Above each track of our pool cleaner sits a pod that covers the upper track wheel. It must also stop the track from climbing out of that wheel, which its teeth engage 2.8 mm deep.

Datum: machine centre, x outward, y along, z up from the pool floor, mm.
- Track: x 165 to 201, 48 outside the wheel's axis at (y, z) = (0, 156.5).
- Frame posts end at x 187, (±76, 188), with pins 4.2 across and 6 long. They set the pod's position, but their spacing can be 0.55 off.
- Inboard, the shell's flank stands at x 153. Slots at y ±30 to 52 lead to fixing points at (119, ±44), z 220.2.
- The track cover below hangs from the pod at (±52, 151), x 195.
- The left pod holds two foam floats, x 160.5 to 196.5, y ±62 to 135, z 150 to 208.
- The handle's foot sweeps 20 mm round z 252; folded, the handle rests on the pod.

Sun and chlorine; 40,000 a year.

Two pins whose spacing varies can't both have round holes. One socket is round, 4.4 mm, and locates the pod. The other is a slot, 4.4 × 5.8 mm, long toward the first. It takes up 0.8 mm either way along the line of the pins, yet still holds the pod's height.

Height matters because of the track. An arch inside the pod, which its draft thins from 2.5 mm at the outer wall to 1.9 mm at its free edge, passes 1.5 to 1.6 mm over the tread's crown. That is less than the teeth are deep, so the track can't leave them.

The pod is a 3 mm ASA skin, for the sun, injection moulded with its bosses and arch. Its outer face leans in by 6°, and its top is crowned and stays under the handle's foot.

Two tapered tabs run inward through the shell's slots to the fixing points, where the lid hides their screws. Two bosses that end at x 195 take the track cover, so pod and cover come off together when a track is changed.

CAD program (CadQuery, mm):

```python
"""Shoulder. A round socket and a slot locate it, with its track cover, on the frame's two upper pins."""

import math
import cadquery as cq

WALL = 3.0
DRAFT, FINE_DRAFT = 1.0, 0.6  # walls; ribs, bores and seats
BOSS_D, PILOT_D, CLEAR_D = 8.4, 3.2, 4.4  # for 3.9 mm thread-forming screws
POST_PLAY = 1.4  # added to the slot's length, so that it doesn't locate along the line of the pins
TRACK_PITCH = 11.25
BASE_TEETH = 28
SLOPE_TEETH = 17
AXLE_Y, AXLE_Z = BASE_TEETH * TRACK_PITCH / 2, 48.0
SLOPE = math.acos(BASE_TEETH / 2 / SLOPE_TEETH)
UPPER_Z = AXLE_Z + AXLE_Y * math.tan(SLOPE)
SHOULDER_POSTS, SHOULDER_POST_X = [(76 * s, 188) for s in (1, -1)], 187.0
TOP_Z, CROWN_ACROSS, CROWN_ALONG = 250.0, 1800.0, 850.0
HULL_SECTION = [(155.5, 90), (152.5, 238.5, 4), (141, 244.6, 8), (0, 254.9, CROWN_ACROSS)]
SHOULDER_Z = 141.0
SHOULDER_ROOT = [(148, SHOULDER_Z - 0.7, 6), (145.5, 185, 200), (138, 218.5, 14), (0, 232, 1700)]
SHOULDER_FACE = [(143, SHOULDER_Z + 0.9, 6), (138, 184, 200), (128.5, 213.5, 11), (0, 227, 2000)]
SHOULDER_X, SHOULDER_LEAN = 212.5, 6.0  # outer face at its foot, and its lean in degrees
SHOULDER_PANEL, PANEL_SINK, PANEL_FLAT = [(133, 149.5, 4), (128, 183, 150), (120.5, 203.5, 8), (0, 209.5, 2000)], 7.0, 56.0
SHOULDER_SCREWS, TAB_W, TAB_Z = [(119, y) for y in (-44, 44)], 13.0, (220.2, 222.6)  # tabs under the lid
GUARD_GAP, GUARD_T, GUARD_X = 1.3, 2.6, 172.0  # the arch's gap and thickness at its root, before draft, and x of its free edge; the track's teeth are 2.8 deep
COVER_SCREWS, COVER_LUG_X = [(y, 151) for y in (-52, 52)], 195.0  # they join cover and shoulder
SIDE, END = cq.Plane.named("YZ"), cq.Plane.named("XZ")  # sketch planes: (y, z) drawn along +x, and (x, z) drawn along -y


def slope(degrees):
    return math.tan(math.radians(degrees))


def polar(radius, degrees):
    return radius * math.cos(math.radians(degrees)), radius * math.sin(math.radians(degrees))


def mirrored(half):
    """A whole outline from its right half."""
    return [*half, *((-c[0], *c[1:]) for c in reversed(half) if c[0])]


def rectangle(u0, u1, v0, v1, radius=0):
    return [(u0, v0, radius), (u1, v0, radius), (u1, v1, radius), (u0, v1, radius)]


def sketch(corners, plane, level=0.0, inset=0.0):
    """The face inside an outline, set in by inset; a radius that doesn't fit is made smaller."""
    points = [cq.Vector(c[0], c[1], 0) for c in corners]
    count = len(points)
    hand = math.copysign(1, sum(points[k - 1].cross(points[k]).z for k in range(count)))
    ways = [(points[(k + 1) % count] - points[k]).normalized() for k in range(count)]
    turns = [math.atan2(ways[k - 1].cross(ways[k]).z, ways[k - 1].dot(ways[k])) for k in range(count)]
    points = [p + cq.Vector(0, 0, hand).cross(ways[k - 1] + ways[k]) * (inset / (1 + math.cos(turns[k]))) for k, p in enumerate(points)]
    radii = [max(c[2] - inset * math.copysign(1, hand * t), 0.3) if len(c) > 2 and c[2] and abs(t) > 1e-4 else 0 for c, t in zip(corners, turns)]
    wanted = [r * math.tan(abs(t) / 2) for r, t in zip(radii, turns)]
    fits = [min(1, 0.99 * (points[(k + 1) % count] - points[k]).Length / (wanted[k] + wanted[(k + 1) % count] + 1e-9)) for k in range(count)]
    legs = [w * min(fits[k - 1], fits[k]) for k, w in enumerate(wanted)]
    edges = []
    for k, p in enumerate(points):
        if legs[k]:
            edges.append(cq.Edge.makeTangentArc(p - ways[k - 1] * legs[k], ways[k - 1], p + ways[k] * legs[k]))
        edges.append(cq.Edge.makeLine(p + ways[k] * legs[k], points[(k + 1) % count] - ways[k] * legs[(k + 1) % count]))
    face = cq.Face.makeFromWires(cq.Wire.assembleEdges(edges))
    return face.moved(cq.Location(plane) * cq.Location(cq.Vector(0, 0, level)))


def loft(*faces):
    return cq.Workplane(obj=cq.Solid.makeLoft([face.outerWire() for face in faces], True))


def prism(corners, start, end, draft=0.0, plane=SIDE, inset=0.0):
    """An outline drawn from start to end along the plane's normal; it narrows toward end by draft."""
    base = sketch(corners, plane, start, inset)
    if draft:
        return loft(base, sketch(corners, plane, end, inset + abs(end - start) * slope(draft)))
    return cq.Workplane(obj=cq.Solid.extrudeLinear(base, plane.zDir * (end - start)))


def rod(d, start, end, draft, at=(0, 0), plane=SIDE):
    """A round bar, d across at start, that narrows toward end by draft."""
    length = abs(end - start)
    base = cq.Plane(plane.toWorldCoords((at[0], at[1], start)), plane.xDir, plane.zDir * math.copysign(1, end - start))
    cone = cq.Solid.makeCone(d / 2, d / 2 - length * slope(draft), length)
    return cq.Workplane(obj=cone.moved(cq.Location(base)))


def crown(inset=0.0):
    """The doubly curved top with its chamfered flanks, longer than the body."""
    start, end = cq.Vector(0, 0, TOP_Z - CROWN_ALONG), cq.Vector(1, 0, TOP_Z - CROWN_ALONG)
    section = sketch(mirrored(HULL_SECTION), END, inset=inset).rotate(start, end, -20)
    return cq.Workplane(obj=cq.Solid.revolve(section, 40.0, start, end))


def shoulder_form(inset=0.0):
    """A leaning, crowned pod; its side panel sinks toward both ends."""
    across, up = polar(1, SHOULDER_LEAN)
    normal = cq.Vector(across, 0, up)
    face = cq.Plane(cq.Vector(SHOULDER_X + SHOULDER_Z * up / across, 0, 0) - normal * inset, cq.Vector(0, 1, 0), normal)
    bow = mirrored([(170, -30), (170, -PANEL_SINK * (170 - PANEL_FLAT) / (130 - PANEL_FLAT)), (PANEL_FLAT - 6, 0.6, 250)])
    panel = prism(bow, -260, -100, plane=cq.Plane(face.origin, cq.Vector(0, 1, 0), face.yDir * -1))
    sunk = prism(mirrored(SHOULDER_PANEL), 1, -PANEL_SINK - 3, 18, face, inset=-inset * 0.7).cut(panel)
    return (
        loft(sketch(mirrored(SHOULDER_ROOT), SIDE, 145, inset), sketch(mirrored(SHOULDER_FACE), face, inset=inset))
        .faces(">X").edges().fillet(5 - inset)
        .cut(sunk)
    )


def shoulder_mouth():
    """Where the track passes up into the shoulder."""
    return prism(rectangle(-124, 124, 100, SHOULDER_Z + 8), 140, SHOULDER_X - 5.6, DRAFT)


def track_guard():
    """An arch close over the upper wheel, so that the track can't ride out of its teeth."""
    centre, inner, reach = cq.Plane.named("YZ", (0, 0, UPPER_Z)), AXLE_Z + GUARD_GAP, 70
    return (
        rod(2 * (inner + GUARD_T), SHOULDER_X - 6, GUARD_X, FINE_DRAFT, plane=centre)
        .union(prism(rectangle(-0.9, 0.9, inner, reach), SHOULDER_X - 6, GUARD_X + 6, FINE_DRAFT, centre))
        .cut(rod(2 * inner, SHOULDER_X - 6, GUARD_X, -FINE_DRAFT, plane=centre))
        .intersect(prism(mirrored([(0, 0), (reach * math.tan(SLOPE), reach)]), SHOULDER_X - 6, GUARD_X, FINE_DRAFT, centre))
    )


def screw_tab(x, y, levels, root):
    """A tapered tab that runs inward from root, and has its sizes at its screw."""
    hole = cq.Workplane("XY", origin=(x, y, levels[0] - 1)).circle(CLEAR_D / 2).extrude(levels[1] - levels[0] + 2)
    outline = rectangle(y - TAB_W / 2, y + TAB_W / 2, *levels)
    return prism(outline, root, x - 5.5, FINE_DRAFT, SIDE, (x - root) * slope(FINE_DRAFT)).cut(hole)


def post_slot(width, y, z):
    """An oblong round a post's pin, long toward the other post."""
    half, reach = width / 2, (width + POST_PLAY) / 2
    return rectangle(y - reach, y + reach, z - half, z + half, half - 0.1)


located, slotted = SHOULDER_POSTS
seats = [rod(BOSS_D, SHOULDER_POST_X, 215, -DRAFT, located), prism(post_slot(BOSS_D, *slotted), SHOULDER_POST_X, 215, -DRAFT),
         *(rod(BOSS_D, COVER_LUG_X, 215, -DRAFT, at) for at in COVER_SCREWS)]
floor = SHOULDER_POST_X + 14.5
top = crown(-0.2)
shoulder = shoulder_form().cut(shoulder_form(WALL)).cut(top).cut(shoulder_mouth())

middle = shoulder_form(WALL / 2)
for body in (*seats, track_guard()):
    shoulder = shoulder.union(body.intersect(middle))

# Tabs reach through the shell's slots to the fixing points
bounds = top.union(shoulder_form(0.4))
for x, y in SHOULDER_SCREWS:
    shoulder = shoulder.union(screw_tab(x, y, TAB_Z, SHOULDER_POST_X).intersect(bounds))

shoulder = shoulder.cut(rod(CLEAR_D, SHOULDER_POST_X, floor, FINE_DRAFT, located))
shoulder = shoulder.cut(prism(post_slot(CLEAR_D, *slotted), SHOULDER_POST_X, floor, FINE_DRAFT))
for at in COVER_SCREWS:
    shoulder = shoulder.cut(rod(PILOT_D, COVER_LUG_X, COVER_LUG_X + 12, FINE_DRAFT, at))

result = shoulder
```
